A robot's gearbox has an output shaft on both sides. The wheel sits on one; this part is the other, and carries the inner end of the axle. Depths run inboard from the gearbox's seam.

- A 2 mm steel pin (m6) joins it to the wheel's side and turns with it. The pin ends 7.0 mm deep.
- A gear idling on that pin ends 1.4 mm deep and must stay free.
- The rim of another gear passes 2.2 mm from the axis, between 3.05 and 4.25 mm deep.
- Bearing: a 5.5 mm bore, from 6.4 to 9.3 mm deep, in a boss 8 mm across.
- Outside, the standard shaft: 5.4 mm round, flats 3.7 mm apart from 10 to 18.3 mm.
- Loads: 7 N at the bearing, 185 rpm; up to 67 N along the axis when the wheel is pushed on, with this end backed.
- 40,000 a year.

The push from the wheel decides the inside. The pin's hole ends exactly at 7.0 mm, so the push goes from pin to shaft and can't close the gap at the idling gear, which keeps 0.12 mm. Below the pin 1.2 mm of plastic is left, over a core that is 1.6 mm across there: 67 / (π x 1.6 x 1.2) = 11 MPa in shear.

The nose is only 3.7 mm across at its end, which clears the passing gear rim by 0.3 mm. The hole is 1.97 mm, for a press fit.

A collar, 7.6 mm across and 1.2 mm thick, stops 0.2 mm short of the bearing boss and keeps the axle from moving inboard. In the bore, 5.4 mm of shaft has 0.1 mm of play.

From the tip a 1.8 mm core runs 10.1 mm deep, so that the thick shaft doesn't sink as it cools. Acetal slides well and holds a press fit; injection moulding gives flats, collar and both holes at once.

The model, in build123d:

```python
"""Free shaft end. The inboard shaft end; z counts inboard from the seam. The pin bottoms in it and in the wheel's side, so a push on the wheel can't pinch the gear that idles on the pin."""

import math
from build123d import *

DRAFT, BORE_DRAFT = 1, 0.6  # degrees, on the nose and in the core
BASE = (Align.CENTER, Align.CENTER, Align.MIN)
BOX_W = 18.6
BOX_WALL = 1.2
CASE_BEARING_H = 1.7
SHAFT_D, SHAFT_FLATS, SHAFT_TIP, SHAFT_SHOULDER = 5.4, 3.7, 18.3, 10
SHAFT_CORE_D = 1.8
LEAD_IN = 0.3
END_PLAY, SPINDLE_PLAY = 0.12, 0.2  # at each face of an idle gear, and at each end of the output shaft
PIN_PRESS = 0.03
BOX_FACE = BOX_W / 2
CEILING = BOX_FACE - BOX_WALL
PIN_D = 2
OUTPUT_PIN_Z = -7
SECOND_Z = -1.4
SHAFT_NOSE_D = 3.7
COLLAR_D = 7.6
COLLAR_T = 1.2
COLLAR_Z = CEILING - CASE_BEARING_H - SPINDLE_PLAY - COLLAR_T


def lean(height, angle=DRAFT):
    """How far a drafted wall moves over its height."""
    return height * math.tan(math.radians(angle))


def level(z):
    return Plane.XY.offset(z)


def flatted(diameter, flats):
    """A circle with two flats, square to Y."""
    with BuildSketch() as outline:
        Circle(diameter / 2)
        Rectangle(diameter + 1, flats, mode=Mode.INTERSECT)
    return outline.sketch


def bore(diameter, depth):
    """A hole from z = 0 upward, with its lead-in."""
    with BuildPart() as hole:
        Cylinder(diameter / 2, depth, align=BASE)
        Cone(diameter / 2 + LEAD_IN, diameter / 2, LEAD_IN, align=BASE)
    return hole.part


def shaft_end(start, pin_end):
    """The TT output shaft, 5.4 with flats 3.7 apart, from z = start to its tip, which is cored nearly down to the pin."""
    core_l = SHAFT_TIP - pin_end - 1.2
    with BuildPart() as shaft:
        with Locations((0, 0, start)):
            Cylinder(SHAFT_D / 2, SHAFT_SHOULDER - start, align=BASE)
        with BuildSketch(level(SHAFT_SHOULDER)):
            add(flatted(SHAFT_D, SHAFT_FLATS))
        extrude(amount=SHAFT_TIP - SHAFT_SHOULDER)
        chamfer(shaft.edges().group_by(Axis.Z)[-1], 0.4)
        with Locations((0, 0, SHAFT_TIP - core_l)):
            Cone(SHAFT_CORE_D / 2 - lean(core_l, BORE_DRAFT), SHAFT_CORE_D / 2, core_l, align=BASE, mode=Mode.SUBTRACT)
    return shaft.part


nose, collar = END_PLAY - SECOND_Z, COLLAR_Z
with BuildPart() as shaft:
    add(shaft_end(collar, -OUTPUT_PIN_Z))
    with Locations((0, 0, collar)):
        Cylinder(COLLAR_D / 2, COLLAR_T, align=BASE)
    with Locations((0, 0, nose)):
        Cone(SHAFT_NOSE_D / 2, SHAFT_NOSE_D / 2 + lean(collar - nose), collar - nose, align=BASE)
        add(bore(PIN_D - PIN_PRESS, -OUTPUT_PIN_Z - nose), mode=Mode.SUBTRACT)

result = shaft.part
```
